- One of a facing pair that grips the ends of two glass-fibre spring rods in a boom strut. Each strut has a pair at either end.
- Datum: the plane through the rods' centres, at the end where the rods enter.
- Rods: 17 mm across, 38 mm apart, with 73 mm inside the clamp.
- A flat bar, up to 25 mm wide, bears on the plate's back, 15 mm from the datum plane. Two M8 screws, 18 and 66 mm in, pass midway between the rods into this bar.
- The pair takes 3 kN along the rods, even if friction fails. The rods' bending also puts up to about 420 Nm into the clamp, reckoned where the rods enter.
- The rods' fibres must not be notched. Salt spray.
- 3,000 of this plate a year.

All the screws' pull should squeeze the rods, so two facing plates must never touch. The lips end 5 mm short of the rods' centre plane and the middle land 3 mm short, which leaves at least 6 mm between the plates.

The section is constant, with two 17 mm grooves, so the plate is an aluminium extrusion, sawn to 84 mm, milled and anodised. A low rib runs along each groove. It is milled away for the first 73 mm; the last 11 mm stays as a stop, 4 mm wide and 2.5 mm high. Four stops in a pair share 3 kN at 77 MPa.

The groove mouths flare by 0.7 mm over 5 mm, and the lips are rounded to 1.5 mm, to keep sharp edges off the fibres. The screw holes are 9 mm, through a land 12 mm thick. A shallow relief crosses each groove before its stop, and a round dent is milled behind it.

The part in CadQuery (millimetres):

```python
"""Lower clamp plate. The ribs are cut away under the rods; what is left of them stops the rods' ends."""

import cadquery as cq

M8_CLEAR = 9
ROD_D, ROD_PITCH = 17, 38
PLATE_L, PLATE_BACK, PLATE_HUMP, PLATE_LIP, PLATE_TIP_R = 84, 15, 16, 5, 1.5
CLAMP_PITCH, STOP_L = 48, 11
DENT_AT, DENT_R, DENT_DEPTH = 76, 8, 2
PLATE_LAND, STOP_W, STOP_H, RELIEF_D, RELIEF_DEPTH = 3, 4, 2.5, 6, 0.5
MOUTH_L, MOUTH_FLARE = 5, 0.7  # keeps the grooves' edges off the fibres
CLAMP_HOLES = [(PLATE_L + side * CLAMP_PITCH) / 2 for side in (-1, 1)]
GROOVES = [-ROD_PITCH / 2, ROD_PITCH / 2]
GRIP = PLATE_L - STOP_L


def rods(length):
    return cq.Workplane("YZ").rarray(ROD_PITCH, 1, 2, 1).circle(ROD_D / 2).extrude(length)


def plate_extrusion():
    """The extrusion of all four clamp plates: two grooves, each with a low rib, and a web for the screws."""
    above_lips = cq.Workplane(origin=(0, 0, -PLATE_LIP)).box(
        PLATE_L, 4 * ROD_PITCH, 2 * PLATE_HUMP, centered=(False, True, False)
    )
    web = cq.Workplane(origin=(0, 0, -PLATE_BACK)).box(
        PLATE_L, ROD_PITCH, PLATE_BACK - PLATE_LAND, centered=(False, True, False)
    )
    ribs = (
        cq.Workplane("YZ")
        .pushPoints([(y, -ROD_D / 2) for y in GROOVES])
        .rect(STOP_W, 2 * STOP_H)
        .extrude(PLATE_L)
    )
    return (
        cq.Workplane("YZ")
        .rarray(ROD_PITCH, 1, 2, 1)
        .circle(PLATE_HUMP)
        .extrude(PLATE_L)
        .cut(above_lips)
        .union(web)
        .cut(rods(PLATE_L))
        .edges("|X")
        .filter(lambda e: e.Center().z > -ROD_D / 2 + STOP_H)
        .fillet(PLATE_TIP_R)
        .union(ribs)
    )


plate = plate_extrusion().cut(rods(GRIP))

for y in GROOVES:
    mouth = cq.Solid.makeCone(
        ROD_D / 2 + MOUTH_FLARE,
        ROD_D / 2 - MOUTH_FLARE,
        2 * MOUTH_L,
        pnt=cq.Vector(0, y, 0),
        dir=cq.Vector(1, 0, 0),
    )
    plate = plate.cut(cq.Workplane(obj=mouth))

reliefs = (
    cq.Workplane("XY")
    .pushPoints([(GRIP - RELIEF_D / 2, y) for y in GROOVES])
    .slot2D(STOP_W + RELIEF_D, RELIEF_D, 90)
    .extrude(-ROD_D / 2 - RELIEF_DEPTH)
)
plate = plate.cut(reliefs)

for y in GROOVES:
    dent = cq.Workplane("YZ", origin=(DENT_AT, y, DENT_DEPTH - DENT_R - PLATE_HUMP)).sphere(DENT_R)
    plate = plate.cut(dent)

screws = (
    cq.Workplane("XY")
    .pushPoints([(x, 0) for x in CLAMP_HOLES])
    .circle(M8_CLEAR / 2)
    .extrude(-2 * PLATE_HUMP)
)
plate = plate.cut(screws)

result = plate
```
